- Design the tyre of a free-rolling wheel for a pool robot. It must grip a wet vinyl liner well enough to turn the wheel, and must not mark it.
- The axle stands 50.5 mm above the floor.
- Datum: the middle of the tread, outward positive. The rigid rim has a band from -16.5 to +14.5 mm. Its radius is 44.8 mm at -1 mm, and tapers to 44.6 mm at the inner end and 44.55 mm at the outer end.
- The rim's outer side has five radial gaps, 13.8 mm wide, from a hub of 21.4 mm radius out through the band, and down to a disc 2.2 mm thick with its outer face at -1 mm. Each gap has an 8 mm hole through the disc, on a radius of 32 mm. Behind the disc a ring of 10 mm bore stands round each hole.
- The tyre must stay on in use without glue, and go on by hand.
- Worst load: 70 N on one wheel.
- Chlorinated water, up to 30 °C.
- Yearly need: 200,000.

Soft PVC of Shore A 80 grips wet vinyl without scratching it, costs little and runs on ordinary presses.

The axle's height sets the 101 mm diameter. The tread is 36 mm wide and crowned: it lies 0.2 mm lower at 5 mm from the middle, and 2.7 mm lower at the edges. So on a flat floor only about its middle third bears, even under 70 N; the flanks help only where the floor is hollow or gives. Two rows of 34 grooves leave a smooth band round the middle, where the mould parts. The grooves widen toward the edges and their floors fall toward the axle, so each mould half draws straight off. The tread falls faster still, which leaves them 1.6 mm deep at the edges against 2.2 mm near the middle.

The bore clears the band by nearly 0.2 mm or more, so the tyre goes on by hand. To keep it from creeping, five spokes, 13.4 mm wide, drop into the rim's gaps. Under each one a hollow plug of 8.2 mm squeezes into its 8 mm hole. Two barbs, 0.6 mm proud of the hole, snap behind the disc. The hollow lets the plug give as it is pushed in.

Small windows through the spokes let blades of the mould reach the barbs, which saves side cores. The spokes are hollowed from outside to keep the sections thin.

The part in CadQuery (millimetres):

```python
"""Tyre."""

import cadquery as cq
import math

WHEEL_D = 101
TYRE_W = 36
SPOKES, GROOVES, PLUG_R, PLUG_D, PLUG_SQUEEZE, PLUG_BARB = 5, 34, 32, 8, 0.2, 0.6


def turned(*profile):
    """Feature: corners (r, z, radius) revolved about Z."""
    points = [cq.Vector(c[0], c[1]) for c in profile]
    outline = cq.Workplane("XZ").moveTo(points[0].x, points[0].y)
    for k in range(1, len(profile)):
        at = points[k]
        if len(profile[k]) == 2:
            outline = outline.lineTo(at.x, at.y)
            continue
        radius = profile[k][2]
        back, on_to = (points[k - 1] - at).normalized(), (points[(k + 1) % len(points)] - at).normalized()
        half = back.getAngle(on_to) / 2
        reach, bow = radius / math.tan(half), radius / math.sin(half) - radius
        start, middle, end = at + back * reach, at + (back + on_to).normalized() * bow, at + on_to * reach
        outline = outline.lineTo(start.x, start.y).threePointArc((middle.x, middle.y), (end.x, end.y))
    return outline.close().revolve(360, (0, 0, 0), (0, 1, 0))


def drafted(x0, x1, width, z0, z1, grow0, grow1):
    """Feature: a rectangle lofted straight from z0 to z1, each side moved out by its growth."""
    return (
        cq.Workplane("XY", origin=((x0 + x1) / 2, 0, z0))
        .rect(x1 - x0 + 2 * grow0, width + 2 * grow0)
        .workplane(offset=z1 - z0)
        .rect(x1 - x0 + 2 * grow1, width + 2 * grow1)
        .loft(ruled=True)
    )


DISC_Z = -1
WHEEL_FACE = 14.5
RIM_R = 44.8
TREAD_BAND, GROOVE_SLOPE = 7.2, 7
SPOKE_W = 13.4
SPOKE_FOOT = 3
BARB_Z = DISC_Z - 2.3

r, half = WHEEL_D / 2, TYRE_W / 2
groove = turned((0, -0.4), (2.3, -0.4, 2.2), (2.7, 17), (0, 17))
tyre = turned(
    (RIM_R + 0.35, -half), (r - 2.7, -half, 1.2), (r - 0.1, -5, 30), (r, 0), (r - 0.1, 5, 30), (r - 2.7, half, 1.6),
    (RIM_R + 0.1, half, 0.8), (RIM_R - 1.3, WHEEL_FACE + 1.4), (RIM_R - 1.35, WHEEL_FACE + 0.1), (RIM_R, WHEEL_FACE + 0.1),
)

# one spoke, along X
spoke_top = WHEEL_FACE + 0.6
spoke = drafted(21.6, RIM_R - 1.5, SPOKE_W, SPOKE_FOOT, spoke_top, -0.2, 0)
spoke = spoke.union(
    cq.Workplane("XY", origin=(RIM_R - 2.5, 0, WHEEL_FACE - 1.6))
    .box(3.5, SPOKE_W - 0.6, 2.2, centered=(False, True, False))
)

# hollow plugs through the rim's disc
plug_r = (PLUG_D + PLUG_SQUEEZE) / 2
plug = (
    cq.Workplane("XZ", origin=(PLUG_R, 0, 0))
    .polyline([
        (0, DISC_Z - 3.6), (PLUG_D / 2 - 0.3, DISC_Z - 3.6), (plug_r, DISC_Z - 2.6), (plug_r, DISC_Z),
        (4.6, DISC_Z), (4.7, SPOKE_FOOT), (0, SPOKE_FOOT),
    ])
    .close()
    .revolve(360, (0, 0, 0), (0, 1, 0))
)
spoke = spoke.union(plug)
barb = [(3, BARB_Z), (PLUG_D / 2 + PLUG_BARB, BARB_Z), (PLUG_D / 2 + PLUG_BARB, BARB_Z - 0.3), (3.5, DISC_Z - 3.6),
        (3, DISC_Z - 3.6)]
for way in (1, -1):
    spoke = spoke.union(
        cq.Workplane("XZ").polyline([(PLUG_R + way * x, z) for x, z in barb]).close().extrude(1.3, both=True)
    )

for way in (1, -1):  # the mould reaches each barb through a window in the spoke
    x0, x1 = sorted((PLUG_R + way * (PLUG_D / 2 - 0.05), PLUG_R + way * (PLUG_D / 2 + 1.2)))
    spoke = spoke.cut(drafted(x0, x1, 3, BARB_Z, SPOKE_FOOT + 2.3, 0, 0.1))

pocket_l, pocket_w = RIM_R - 3.3 - 24, 9
pocket_floor = cq.Sketch().rect(pocket_l - 1.2, pocket_w - 1.2).vertices().fillet(1.2).reset()
pocket_mouth = cq.Sketch().rect(pocket_l, pocket_w).vertices().fillet(1.8).reset()
pocket = (
    cq.Workplane("XY", origin=(24 + pocket_l / 2, 0, SPOKE_FOOT + 2.2))
    .placeSketch(pocket_floor, pocket_mouth.moved(cq.Location(cq.Vector(0, 0, spoke_top - SPOKE_FOOT - 2.2))))
    .loft(ruled=True)
)
bore = (
    cq.Workplane("XZ", origin=(PLUG_R, 0, 0))
    .polyline([(0, DISC_Z - 3.6), (2.6, DISC_Z - 3.6), (2.45, SPOKE_FOOT), (0, SPOKE_FOOT)])
    .close()
    .revolve(360, (0, 0, 0), (0, 1, 0))
)
spoke = spoke.cut(pocket).cut(bore)

for k in range(SPOKES):
    tyre = tyre.union(spoke.rotate((0, 0, 0), (0, 0, 1), k * 360 / SPOKES))

rows = (
    groove.rotate((0, 0, 0), (0, 1, 0), -GROOVE_SLOPE)
    .translate((0, 0, TREAD_BAND / 2))
    .mirror("XY", union=True)
)
tread = (
    cq.Workplane("XY")
    .polarArray(r + 0.1, 180 / GROOVES, 360, GROOVES)
    .eachpoint(lambda loc: rows.val().moved(loc))
)

result = tyre.cut(tread)
```
